One finger turns this wheel, and it drives a small gear whose axis lies at right angles to its own. Datum: the wheel's axis and its back face.
- Bearing: a fixed 32.9 mm journal, between a 44 mm washer behind and a 46 mm flange in front. There is 2.25 mm of room between them, of which about 0.35 should stay as play.
- Driven gear: 13 teeth, module 2, 25 degree pressure angle. Its axis is radial to the wheel, 12.4 mm behind the back face. The tips stand 15 mm from that axis, and the teeth lie 25.7 to 29.2 mm from the wheel's axis.
- The gear turns twice per turn of the wheel.
- A gear guard stands 1.2 mm behind the back face.
- The finger pushes something in front of the wheel; 0.28 N m must take no more than 10 N.
- Rough use: 50 N down, sideways or backward at the finger.
- 60 turns a minute, indoors, one required.

Cut bevel teeth would be costly for a single wheel. A disc of 1.9 mm sheet with slots for teeth is laser cut in one go. Twice 13 teeth makes 26 slots, from 25 to 33 mm radius, outside the 46 mm flange. The webs between them are 2.8 mm wide throughout. Their back edges, where the gear's flanks bear, are rounded to 1 mm, because a laser edge would cut the teeth.

The finger's arm is bent up from the rim of the 76 mm disc, so there is no joint to loosen. It reaches 32 mm forward and tapers from 11 to 5 mm. At 40 mm from the axis, 0.28 N m takes 7 N.

A sideways 50 N halfway along the arm bends the disc by 750 N mm. If only the two webs beside the arm carried it, they would see about 280 MPa: too much for S235, within S355.

The bore is machined to 33 mm for a 0.1 mm running clearance. The wheel is tumbled and zinc plated.

The part in build123d (millimetres):

```python
"""Slotted wheel. The slots are the teeth; the arm, bent up from the rim, is the finger crank."""

import math
from build123d import *

EASE = 1
SLOTS = 26
WHEEL_D = 76
WHEEL_T = 1.9
WHEEL_BORE = 33
SLOT_R0, SLOT_R1, SLOT_WEB, SLOT_CORNER = 25, 33, 2.8, 0.6
ARM_L, ARM_ROOT_W, ARM_TIP_W, ARM_ROOT_L = 32, 11, 5, 8
SLOT_ROUND = 1


def bend_section(outside, y, t):
    """A bend up from the sheet on z = 0, inner radius t, to a flange whose outer face lies at x = outside."""
    with BuildSketch(Plane.XZ.offset(-y)) as section:
        with Locations((outside - 2 * t, 2 * t)):
            Circle(2 * t)
            Circle(t, mode=Mode.SUBTRACT)
            Rectangle(2 * t, 2 * t, align=(Align.MIN, Align.MAX), mode=Mode.INTERSECT)
    return section.sketch


bore = WHEEL_BORE
rounded = True

r, outside = WHEEL_D / 2, WHEEL_D / 2 + 2 * WHEEL_T
with BuildSketch() as slot:
    Circle(SLOT_R1)
    Circle(SLOT_R0, mode=Mode.SUBTRACT)
    half = math.pi / SLOTS
    apex = SLOT_WEB / 2 / math.sin(half)
    Polygon((apex, 0), (r, -(r - apex) * math.tan(half)), (r, (r - apex) * math.tan(half)), align=None, mode=Mode.INTERSECT)
    fillet(slot.vertices(), SLOT_CORNER)
with BuildPart() as wheel:
    with BuildSketch():
        Circle(r)
        Rectangle(r, ARM_ROOT_W, align=(Align.MIN, Align.CENTER))
        Circle(bore / 2, mode=Mode.SUBTRACT)
        with PolarLocations(0, SLOTS):
            add(slot.sketch, mode=Mode.SUBTRACT)
    extrude(amount=WHEEL_T)
    if rounded:
        slots = wheel.faces().sort_by(Axis.Z)[0].inner_wires().sort_by(SortBy.LENGTH)[:SLOTS]
        fillet(slots.edges(), SLOT_ROUND)
    extrude(bend_section(outside, 0, WHEEL_T), ARM_ROOT_W / 2, both=True)
    with BuildSketch(Plane.YZ.offset(outside)) as arm:
        side = [(ARM_ROOT_W / 2, 2 * WHEEL_T), (ARM_ROOT_W / 2, ARM_ROOT_L), (ARM_TIP_W / 2, ARM_L)]
        Polygon(*side, *[(-y, z) for y, z in reversed(side)], align=None)
        fillet(arm.vertices().group_by(Axis.Y)[-1], EASE)
    extrude(amount=-WHEEL_T)

result = wheel.part
```
